Between a spin coater's spindle and its cabinet, which stand separately on one base, this seal keeps spilt resist, PGMEA, isopropanol and their vapour away from the motor and mains wiring. It lies on a flat plastic ledge of 56 to 74 mm diameter, round a rim 56 mm across, and 4 mm above that ledge comes the underside of a 1 mm steel floor with a 60 mm hole, which is lowered onto it and may sit up to 2 mm off centre. Nothing moves once it is assembled, and 150 are needed a year.

Two separately mounted assemblies never meet exactly, so the seal must take up errors in height and position. I cut a flat ring from soft closed-cell EPDM foam: it yields easily under a thin steel floor, and closed cells don't soak up a spill. Its life in PGMEA needs a soak test. Laser cutting needs no tool for 150 a year.

The ring is 6 mm thick. In the 4 mm gap it is squeezed by a third, and if the gap opens to 5 mm there is still 1 mm of squeeze.

The 56 mm bore fits the rim, which holds the ring in place while the cabinet comes down. The 72 mm outside stays 1 mm inside the ledge's edge. Under the steel floor, with its 60 mm hole, the sealing band is (72 - 60)/2 = 6 mm wide, and 4 mm remain on the narrow side if the floor sits 2 mm off centre.

CAD program (build123d, mm):

```python
"""Well gasket. Closed-cell EPDM: it seals the cabinet's steel floor to the spindle's plastic ledge, and takes up the play between the two."""

from build123d import *

CUP_RIM_D = 56
GASKET_D, GASKET_T = 72, 6  # squeezed to 4 between ledge and steel floor, and drawn at its free thickness
UP = (Align.CENTER, Align.CENTER, Align.MIN)
CUT = Mode.SUBTRACT


def boss(d, z0, z1, places=((0, 0),), mode=Mode.ADD):
    """Round bosses or bores between two heights."""
    with Locations(*[(x, y, z0) for x, y in places]):
        Cylinder(d / 2, z1 - z0, align=UP, mode=mode)


with BuildPart() as gasket:
    boss(GASKET_D, 0, GASKET_T)
    boss(CUP_RIM_D, 0, GASKET_T, mode=CUT)

result = gasket.part
```
